When a trunk wrapping machine is parked, its overhanging platform leans on one roller, which stands on the wall of a box below. The roller is an 8 × 19 × 6 mm bearing on a radial axis, 25.4 mm below the platform's underside, and fills radius 218 to 224 mm from the orbit axis. It normally carries 150 N, and 380 N when somebody leans on the platform's rim. A gear 63 mm across hangs in the way: its centre is at radius 204 mm, 16 mm to one side of the roller's line, and its teeth lie 1 to 7 mm below the underside. The shaft's end there reaches 15.5 mm down. While the platform orbits, the bracket must stay higher than the roller's lowest point, 34.9 mm down. The maker needs 50 a year for outdoor machines.

The roller sits beneath the gear, so a straight post can't reach it. The bracket is an L: a leg outside the gear, from radius 239 to 261, and an arm 16 mm high that runs in to 225, with 11 mm of air under the teeth. The leg clears the gear's tips by 3.5 mm. The underside is 34 mm down, so the roller touches first.

At 380 N the arm's root bends with 380 × 18 = 6.8 N·m, about 10 MPa in a section 17.5 mm wide, so 6061 is ample. The load pries the leg about its inner edge and pulls the single M4 screw with some 530 N. Two dowels keep the roller's axis radial, and its 8 mm pin is pressed 13 mm deep. The L is milled from a block lying on its side, with a 5.5 mm radius in the inner corner; then the holes follow.

The model, in build123d:

```python
"""Rest bracket."""

from collections import namedtuple
from build123d import *

UP, DOWN = (0, 0, 1), (0, 0, -1)
FAR = (0, 1, 0)
OUTWARD = (1, 0, 0)


def level(spots, z):
    return [(spot[0], spot[1], z) for spot in spots]


Holes = namedtuple("Holes", "kind d depth way spots through sink", defaults=(False, 0))
PITCH = {2.5: 0.45, 3: 0.5, 4: 0.7, 5: 0.8, 10: 1.5, 12: 1.75}  # ISO metric coarse
CLEARANCE = {2.5: 2.9, 3: 3.4, 4: 4.5}
COUNTERBORE = {2.5: 5.3, 3: 6.4, 4: 7.5}  # clears ISO 4762 heads
COUNTERSINK = 2.24  # ISO 10642 head, times the thread
CORE_EXTRA = 2  # pitches of core hole beyond a blind thread
PILOT_UNDER, PILOT_EXTRA = 0.2, 0.6  # the drilled hole before a reamer: so much smaller and deeper
GUIDE_SINK = 1
DOWEL_PRESS = 0.02
CORNER_R = 5.5
SMALL_BEARING = (8, 19, 6)
BOX_H = 48
RING_Z = 65
RING_H = 18.5
WEB_H = 8.5
NECK_T = 6
BEAD_Z = RING_Z + RING_H + WEB_H + NECK_T / 2
ARM_T = 21
PLATFORM_Z = BEAD_Z - ARM_T / 2
REST_X = 218
REST_GAP = 1.6
REST_PIN_L = 20
REST_FACE, REST_SEAT, REST_BACK, REST_Y, REST_H, REST_ARM_H = 225, 239, 261, (-11, 6.5), 34, 16
REST_SCREW_AT, REST_DOWEL_SPOTS = (252, -2), [(243, -7), (257.5, 3)]
REST_Z = BOX_H + REST_GAP + SMALL_BEARING[1] / 2 - PLATFORM_Z
REST_HOLES = {"screw": Holes("counterbored", 4, REST_H, UP, [(*REST_SCREW_AT, -REST_H)], True, 14),
              "dowels": Holes("reamed", 3 - DOWEL_PRESS, 4.5, DOWN, level(REST_DOWEL_SPOTS, 0)),
              "pin": Holes("reamed", SMALL_BEARING[0] - DOWEL_PRESS, REST_X + REST_PIN_L - REST_FACE, OUTWARD, [(REST_FACE, 0, REST_Z)])}


def facing(spot, way):
    """A place at the spot whose -z runs along way."""
    return Plane(origin=spot, z_dir=-Vector(way)).location


def lead_in(d):
    return 0.3 if d > 2.5 else 0.2


def drill(*sets):
    """Cuts sets of holes into the piece that is being built."""
    for holes in sets:
        r, depth = holes.d / 2, holes.depth
        with Locations(*[facing(spot, holes.way) for spot in holes.spots]):
            if holes.kind == "countersunk":
                CounterSinkHole(CLEARANCE[holes.d] / 2, COUNTERSINK * r, depth, 90)
            elif holes.kind == "counterbored":
                CounterBoreHole(CLEARANCE[holes.d] / 2, COUNTERBORE[holes.d] / 2, holes.sink, depth)
            elif holes.kind == "guide":
                CounterSinkHole(r, r + GUIDE_SINK, depth, 90)
            else:
                Hole(r, depth)
            if holes.kind in ("reamed", "bored"):
                lead = lead_in(holes.d)
                Cone(r - lead, r + lead, 2 * lead, align=(Align.CENTER, Align.CENTER, Align.MAX), mode=Mode.SUBTRACT)
            if holes.kind == "tapped" and not holes.through:
                Hole(r - PITCH[holes.d] / 2, depth + CORE_EXTRA * PITCH[holes.d])
            if holes.kind == "reamed" and not holes.through:
                Hole(r - PILOT_UNDER / 2, depth + PILOT_EXTRA)


def outline(points, plane=Plane.XY):
    with BuildSketch(plane) as shape:
        with BuildLine():
            Polyline(*points, close=True)
        make_face()
    return shape.sketch


knee = REST_ARM_H - REST_H
with BuildPart() as bracket:
    with BuildSketch(Plane.XZ.offset(-REST_Y[0])) as side:
        add(outline([(REST_FACE, -REST_H), (REST_BACK, -REST_H), (REST_BACK, 0), (REST_SEAT, 0), (REST_SEAT, knee), (REST_FACE, knee)]))
        fillet(side.vertices().sort_by_distance((REST_SEAT, knee, 0))[0], CORNER_R)
    extrude(amount=REST_Y[1] - REST_Y[0], dir=FAR)
    drill(*REST_HOLES.values())

result = bracket.part
```
